The battery bay of a small survey aircraft is closed by a hatch made in two halves, joined along the middle. This is the left half. Datum: nose station on the boom's axis, x aft, z up.

- Opening, half-width at x: 0 at 101, 21.5 at 113, 30.5 at 135, 37 at 187, 40.5 at 238, 35.5 at 258, 0 at 268.
- It lies flush with the pod, whose crown is at z 48 (x 75), 64 (x 180) and 66.5 (x 292).
- A ledge 4.5 wide runs round the opening, from 1.4 to 3 mm under the skin.
- The pod has a magnet, 6 x 3, on the middle line at x 112, its top 6 mm under the crown.
- Air suction on the whole hatch: about 2 N.
- Opened by hand, without tools, at every battery change. Outdoors, up to 35 °C.
- Six a year.

Two newtons of suction need little strength, so the half is a light PLA print with a 1.2 mm skin. It is printed white: PLA softens from about 55 °C, and in the sun at 35 °C a white skin stays near 50 °C, while a dark one would pass 60 °C. It is cut from the pod's own surface, which keeps it flush, with a 0.3 mm gap round the edge.

A spine 1.2 mm thick runs along the middle seam. It stiffens the long skin, gives the glue a face and is the side on which the piece stands on the printer.

At the front, a boss 9 mm across the joined halves holds a second 6 x 3 magnet over the pod's. At the rear, a hook 8 mm wide across both halves reaches under the ledge, so one magnet is enough. The hatch is slid back under the ledge and pressed down in front.

The front edge has a shallow notch, 1.5 mm deep on a 20 mm radius, for a fingernail. At the skin's full thickness the nail would find no hold there: the ledge leaves only 1.4 - 1.2 = 0.2 mm under the hatch, and a nail is about 0.5 mm thick. So the notch's edge is undercut: for 1 mm back it is a lip 0.6 mm thick, one bead, which gives the nail 1.4 - 0.6 = 0.8 mm. The magnet holds with about 10 N at most. Over a nail's width of 10 mm, that bends the lip with 10 x 1 / (10 x 0.6² / 6) = 17 MPa, while PLA bears about 50 MPa, and about half of that at 50 °C.

CAD program (build123d, mm):

```python
"""Left front hatch half."""

import functools
import math
from bisect import bisect
from itertools import accumulate
from build123d import *

BOND, SEAM = 0.2, 0.1  # glue lines: in a seat, and between two flat ends
POD_SKIN = 0.6  # one bead, laid 0.5 wide
EDGE = 0.8  # trailing edges
FAR = 400  # reach of a cut that goes right through
MAGNET_D, MAGNET_H = 6, 3
E205_UPPER = [(1, 1.6), (4, 3.5), (10, 5.55), (20, 7.45), (34, 8.2), (50, 7.15), (70, 4.5), (85, 2.3), (100, 0)]  # Eppler 205
E205_LOWER = [(1, -1.2), (4, -1.85), (10, -2.3), (20, -2.45), (34, -2.2), (50, -1.75), (70, -1.15), (85, -0.65), (100, 0)]
ROOT_Y = 150
ROOT_X = 269
ROOT_CHORD = 230
WING_Z = 21
WING_DROP = 2.2  # incidence: per cent of the chord
ROOT_PLATE = 1.6
NOSE_Z, POD_TIP_X = -7, 645
CROWN = [(24, 27), (75, 48), (180, 64), (292, 66.5), (392, 58.5), (490, 43), (568, 25), (POD_TIP_X, 0)]
BELLY = [(24, -34), (75, -50), (180, -61), (292, -62), (392, -57), (490, -42), (568, -24), (POD_TIP_X, 0)]
POD_ROWS = [  # y; x, z of the leading edge; x, z of the trailing edge; per cent of the crown and of the belly; chord of the wing section blended in
    (0, 0, NOSE_Z, POD_TIP_X, 0, 100, 100, 0),
    (16, 3, -7, 615, -1, 97, 97, 0),
    (33, 19, -7, 580, -1, 89, 88, 0),
    (50, 63, -6, 550, 0, 76, 70, 15),
    (66, 130, -3, 531, 2, 59, 46, 55),
    (80, 190, 2, 521, 5, 40, 23, 110),
    (97, 235, 9, 513, 9, 22, 7, 170),
    (121, 261, 17, 504, 13, 7, 1, 216),
    (ROOT_Y, ROOT_X, WING_Z, ROOT_X + ROOT_CHORD, WING_Z - ROOT_CHORD * WING_DROP / 100, 0, 0, ROOT_CHORD),
]
POD_SIDE_Y = ROOT_Y - ROOT_PLATE - 2 * SEAM
HATCHES = {
    "front": [(101, 0), (104, 11), (113, 21.5), (135, 30.5), (187, 37), (238, 40.5), (258, 35.5), (266, 21), (268, 0)],
    "rear": [(320, 0), (321, 18), (327, 36), (342, 43.5), (367, 40), (405, 32), (440, 23), (458, 13), (464, 0)],
}
HATCH_T = 1.2
HATCH_GAP = 0.3
LEDGE_W = 4.5
HATCH_FLOOR = 30
HATCH_FOCUS_Z = -30  # the edges point toward this height, and so stand square to the skin
NOTCH_R, NOTCH_DEPTH = 20, 1.5  # a fingernail lifts each hatch at its front end
NOTCH_LIP, NOTCH_UNDERCUT = 0.6, 1  # the notch's edge is one bead thick so far back, which leaves the nail room over the ledge
MAGNETS_X, MAGNET_DEPTH, MAGNET_BOSS = {"front": 112, "rear": 331}, 6, 4.5  # there a magnet holds it
HOOK_W, HOOK = 8, [(-9, 0.3), (-1.5, 0.3), (-1.5, 4.2), (3, 3.5), (3, 4.9), (-4, 6.2)]  # its rear end hooks under the ledge: x from the ledge's edge, depth
Y = Vector(0, 1, 0)
Z = Vector(0, 0, 1)
ALL = (-FAR, 3 * FAR)
CUT, KEEP = Mode.SUBTRACT, Mode.INTERSECT
ON_BASE = (Align.CENTER, Align.CENTER, Align.MIN)


def curve(knots, values):
    """The natural cubic spline through the values, as a function."""
    steps = [b - a for a, b in zip(knots, knots[1:])]
    slopes = [(b - a) / h for a, b, h in zip(values, values[1:], steps)]
    rows = [(0, 0)]
    for k in range(1, len(steps)):
        pivot = 2 * (steps[k - 1] + steps[k]) - steps[k - 1] * rows[-1][0]
        rows.append((steps[k] / pivot, (6 * (slopes[k] - slopes[k - 1]) - steps[k - 1] * rows[-1][1]) / pivot))
    bends = [0]
    for factor, rest in reversed(rows):
        bends = [rest - factor * bends[0], *bends]

    def at(t):
        k = min(max(bisect(knots, t) - 1, 0), len(steps) - 1)
        b = (t - knots[k]) / steps[k]
        a = 1 - b
        return a * values[k] + b * values[k + 1] + ((a**3 - a) * bends[k] + (b**3 - b) * bends[k + 1]) * steps[k] ** 2 / 6

    return at


def profile(upper, lower, length):
    """Height of a round-nosed section at s, which runs from -1 (lower trailing edge) to 1 (upper); s squared is the share of the length."""
    knots = [-math.sqrt(x / length) for x, _ in reversed(lower)] + [0] + [math.sqrt(x / length) for x, _ in upper]
    return curve(knots, [z for _, z in reversed(lower)] + [0] + [z for _, z in upper])


def fair(rows):
    """The row at any place between the given ones, which count 0, 1, 2 and so on."""
    columns = [curve(range(len(rows)), column) for column in zip(*rows)]
    return lambda v: [column(v) for column in columns]


def spread(first, last, count):
    return [first + (last - first) * k / (count - 1) for k in range(count)]


def between(t, knots, values):
    return values[0] + (values[1] - values[0]) * (t - knots[0]) / (knots[1] - knots[0])


def solve(function, value, low, high):
    """Where a rising function reaches the value, or high if it never does."""
    for _ in range(40):
        middle = (low + high) / 2
        low, high = (middle, high) if function(middle) < value else (low, middle)
    return low


def inset(points, by):
    """A line of points moved to its right."""
    moved = []
    for k, (u, v) in enumerate(points):
        a, b = points[max(k - 1, 0)], points[min(k + 1, len(points) - 1)]
        length = math.dist(a, b)
        moved.append((u + by * (b[1] - a[1]) / length, v - by * (b[0] - a[0]) / length))
    return moved


def spline(points):
    return Edge.make_spline([Vector(p) for p in points], parameters=list(range(len(points))))


def closed(*edges):
    """The wire of these edges, with straight lines across the gaps."""
    gaps = [(a @ 1, b @ 0) for a, b in zip(edges, edges[1:] + edges[:1])]
    return Wire([e for edge, (a, b) in zip(edges, gaps) for e in ([edge, Edge.make_line(a, b)] if (a - b).length > 1e-6 else [edge])])


def side_plane(y):
    """The plane along the aircraft at y, drawn in (x, z)."""
    return Plane.XZ.offset(-y)


def block(xs, ys, zs, mode=Mode.ADD):
    """Feature: a box between these bounds."""
    with Locations(Vector(sum(xs), sum(ys), sum(zs)) / 2):
        Box(*(abs(b - a) for a, b in (xs, ys, zs)), mode=mode)


def peg(start, way, d, length, mode=Mode.ADD):
    """Feature: a cylinder from a point along a direction."""
    with Locations(Plane(origin=start, z_dir=way)):
        Cylinder(d / 2, length, align=ON_BASE, mode=mode)


def bore(start, way, d, length):
    peg(start, way, d, length, CUT)


E205 = profile(E205_UPPER, E205_LOWER, 100)
POD_FAIR, LAST_ROW = fair([(-y, *row) for y, *row in POD_ROWS[:0:-1]] + POD_ROWS), len(POD_ROWS) - 1
MIDDLE_LINE = profile(*([(x, z - between(x, (0, POD_TIP_X), (NOSE_Z, 0))) for x, z in line] for line in (CROWN, BELLY)), POD_TIP_X)
POD_SOLID_TAIL = 8


def pod_row(v):
    return POD_FAIR(LAST_ROW + v)


def pod_point(v, s):
    y, x0, z0, x1, z1, crown, belly, chord = pod_row(v)
    share = (crown + belly + (crown - belly) * s / math.hypot(s, 0.15)) / 200
    return Vector(x0 + (x1 - x0) * s * s, y, z0 + (z1 - z0) * s * s + share * MIDDLE_LINE(s) + chord * E205(s) / 100 + EDGE / 2 * s * abs(s))


def pod_inner_point(v, s):
    along = pod_point(v, s + 1e-4) - pod_point(v, s - 1e-4)
    across = pod_point(v + 1e-3, s) - pod_point(v - 1e-3, s) if 0 < v < LAST_ROW else Y
    return pod_point(v, s) + across.cross(along).normalized() * POD_SKIN


@functools.cache
def pod_body(hollow=False):
    """The right half of the pod from the middle to the wing's root, or the room in its skin."""
    sections = []
    for v in spread(0, LAST_ROW, 2 * LAST_ROW + 1):
        row = pod_row(v)
        end = math.sqrt(1 - hollow * POD_SOLID_TAIL / (row[3] - row[1]))
        sections.append(closed(spline([(pod_inner_point if hollow else pod_point)(v, s) for s in spread(-end, end, 29)])))
    return Solid.make_loft(sections)


def pod_skin_at(x, v, upper):
    """(y, z) of the upper (1) or lower (-1) skin at a station."""
    row = pod_row(v)
    point = pod_point(v, upper * math.sqrt(max(x - row[1], 0) / (row[3] - row[1])))
    return point.Y, point.Z


def under_skin(x, y, upper, depth):
    """The point of a station that lies depth inside the skin at y."""
    v = solve(lambda v: pod_row(v)[0], y, 0, LAST_ROW)
    return Vector(x, *inset([pod_skin_at(x, v + upper * step, upper) for step in (-0.01, 0, 0.01)], depth)[1])


def magnet_point(x):
    """Where the hatch's magnet meets the pod's."""
    return Vector(x, 0, round(pod_skin_at(x, 0, 1)[1] - MAGNET_DEPTH))


def hatch_prism(hatch, depth):
    """All that lies over the pod's shoulders within a hatch's outline, less depth."""
    half = HATCHES[hatch]
    line = inset([(half[1][0], -half[1][1]), *half, (half[-2][0], -half[-2][1])], depth)[1:-1]
    knots = [0, *accumulate(map(math.dist, line, line[1:]))]
    with BuildPart() as prism:
        sections = []
        for z in (HATCH_FLOOR, 3 * HATCH_FLOOR):
            spreads = [(z - HATCH_FOCUS_Z) / (under_skin(x, y, 1, 0).Z - HATCH_FOCUS_Z) for x, y in line]
            points = [Vector(x, y * wider, z) for (x, y), wider in zip(line, spreads)]
            sections.append(Face(closed(Edge.make_spline(points, tangents=[Y * spreads[0], -Y * spreads[-1]], parameters=knots, scale=False))))
        loft(sections, ruled=True)
    return prism.part


HALF_Y = (SEAM / 2, POD_SIDE_Y)


def hatch_half(hatch):
    """Half a hatch, with a spine along its seam, a magnet in front and a hook behind."""
    (front, _), *_, (back, _) = HATCHES[hatch]
    magnet, ledge = magnet_point(MAGNETS_X[hatch]), back - LEDGE_W
    under_crown = lambda x, depth, y=0: (x, under_skin(x, y, 1, 0).Z - depth)
    with BuildPart() as underside:
        add(Pos(0, 0, -HATCH_T) * pod_body())
        block((front - 5, back + 5), (SEAM / 4, FAR), (HATCH_FLOOR - 5, FAR), KEEP)
        line = [under_crown(x, MAGNET_DEPTH - 1.5) for x in spread(magnet.X, ledge - 3, 6)]
        spine = closed(spline(line), Edge.make_line((line[-1][0], FAR), (line[0][0], FAR)))
        extrude(side_plane(0) * Face(spine), HATCH_T, dir=Y, mode=CUT)
        peg(magnet + Z * BOND / 2, Z, 2 * MAGNET_BOSS, 2 * MAGNET_DEPTH, CUT)
        with BuildSketch(Plane.XZ):
            Polygon(*[under_crown(ledge + x, depth, HOOK_W / 2) for x, depth in reversed(HOOK)], align=None)
        extrude(amount=HOOK_W / 2, both=True, mode=CUT)
    notch = (front + HATCH_GAP + NOTCH_DEPTH - NOTCH_R, 0, 0)
    with BuildPart() as undercut:  # the nail's room under the notch's edge
        add(Pos(0, 0, -NOTCH_LIP) * pod_body())
        block((front, magnet.X), (SEAM / 4, FAR), (HATCH_FLOOR, FAR), KEEP)
        peg(notch, Z, 2 * (NOTCH_R + NOTCH_UNDERCUT), FAR, KEEP)
    with BuildPart() as half:
        add(pod_body())
        add(hatch_prism(hatch, HATCH_GAP), mode=KEEP)
        block(ALL, HALF_Y, ALL, KEEP)
        add(underside.part, mode=CUT)
        bore(magnet, Z, MAGNET_D + BOND, MAGNET_H + BOND / 2)
        add(undercut.part, mode=CUT)
        bore(notch, Z, 2 * NOTCH_R, FAR)
    return half.part


@functools.cache
def make_right_front_hatch_half():
    return hatch_half("front")


right = make_right_front_hatch_half()

with BuildPart() as left:
    add(right)
    mirror(about=Plane.XZ, mode=Mode.REPLACE)

result = left.part
```
